This upright side wall stiffens the housing of a 25.6 kg bench mechanism and takes one of its two carrying handles: 126 N in a steady lift, 500 N in a jerk, acting 66 mm outside the wall. Measure back from the main plate's rear face and up from the foot plate.

The main plate's M4 screws enter at heights 104, 196, 288, 380 and 472. The foot's M4 screws enter 40 and 120 back, the lid's 30 and 120 back at height 492. The handle's bar takes M6 screws at 12 and 48 back, 231 up. A removable cover, 23 to 152 back and 46 to 219 up, gives a hand access inside; its M4 screws sit at 45 and 130 back, 53 and 212 up. A scanner cradle needs M5 at (40, 484), (20, 463) and (60, 463), and earth screws M5 at (14, 112) and (88, 232). Depth is limited to 161 mm. Sixty a year, indoors.

The wall has to join plate, foot and lid through its edges, so the edge must be thick enough for M4 threads. I choose 10 mm aluminium 6061-T6 plate, which leaves 3 mm beside each thread. The outline is milled, and the edge holes are drilled and tapped in a jig, with 12 mm of thread.

The wall is 158 mm deep and 492 mm high. The hand opening is 115 × 145 mm with 12 mm corners. It leaves 30 mm of wall in front and 13 mm behind, and its cover overlaps it all round.

The handle's screws pass through 6.6 mm holes above the opening, where the wall is whole. A 500 N jerk at 66 mm gives 33 N m. If only a 60 mm strip of the wall carried it, the stress would be 33,000/(60 × 10²/6) = 33 MPa, far below the alloy's yield of about 240 MPa. Cradle and earth screws have M5 threads straight through the wall, so these screws hold without nuts; only the lower earth screw has one, which clamps a lug on the inside.

The model, in CadQuery:

```python
"""Right wall."""

import cadquery as cq

TABLE_Z = 800
WORKTOP_T = 2
WORK_Z = TABLE_Z + WORKTOP_T
UNIT_H = 492
PLATE_T = 10
PLATE_Y = 430
UNIT_BACK_Y = 598
UNIT_Z = WORK_Z + PLATE_T
WALL_D = UNIT_BACK_Y - PLATE_Y - PLATE_T
WALL_SCREWS = (104, 196, 288, 380, 472)
WALL_FEET = (40, 120)
WALL_TOPS = (30, 120)
GRIP_BAR_Z = 1043
GRIP_HOLES = [(x, GRIP_BAR_Z - UNIT_Z) for x in (12, 48)]
CRADLE_HOLES = ((40, 484), (20, 463), (60, 463))
EARTH_STUD = (14, 112)
UPPER_STUD = (88, 232)
HATCH_X = (30, 145)
HATCH_Y = (60, 205)
HATCH_LAP = 7
HATCH_SCREWS = [(x, y) for x in (45, 130) for y in (HATCH_Y[0] - HATCH_LAP, HATCH_Y[1] + HATCH_LAP)]
PITCH = {3: 0.5, 4: 0.7, 5: 0.8, 6: 1, 8: 1.25, 10: 1.5, 12: 1.25}
CLEAR = {3: 3.4, 4: 4.5, 5: 5.5, 6: 6.6, 8: 9}
XP = (1, 0, 0)
XN = (-1, 0, 0)
YP = (0, 1, 0)
YN = (0, -1, 0)


def block(x, y, z):
    """A box between two values on each axis."""
    return (
        cq.Workplane("XY")
        .box(x[1] - x[0], y[1] - y[0], z[1] - z[0], centered=False)
        .translate((x[0], y[0], z[0]))
    )


def tap(body, plane, points, m, depth):
    """A blind thread, with its core hole three pitches deeper."""
    return (
        body.copyWorkplane(cq.Workplane(plane))
        .pushPoints(points)
        .hole(m, depth)
        .pushPoints(points)
        .hole(round(m - PITCH[m] + 0.01, 1), depth + 3 * PITCH[m])
    )


threads = [*CRADLE_HOLES, EARTH_STUD, UPPER_STUD]

wall = block((0, WALL_D), (0, UNIT_H), (-PLATE_T / 2, PLATE_T / 2))
window = block(HATCH_X, HATCH_Y, (-PLATE_T, PLATE_T)).edges("|Z").fillet(12)
wall = wall.cut(window)

wall = tap(wall, cq.Plane((0, 0, 0), YP, XN), [(y, 0) for y in WALL_SCREWS], 4, 12)
wall = tap(wall, cq.Plane((0, 0, 0), XP, YN), [(x, 0) for x in WALL_FEET], 4, 12)
wall = tap(wall, cq.Plane((0, UNIT_H, 0), XP, YP), [(x, 0) for x in WALL_TOPS], 4, 12)

wall = (
    wall.copyWorkplane(cq.Workplane("XY", origin=(0, 0, PLATE_T / 2)))
    .pushPoints(HATCH_SCREWS)
    .hole(4)  # M4
    .pushPoints(GRIP_HOLES)
    .hole(CLEAR[6])
    .pushPoints(threads)
    .hole(5)  # M5
)

result = wall
```
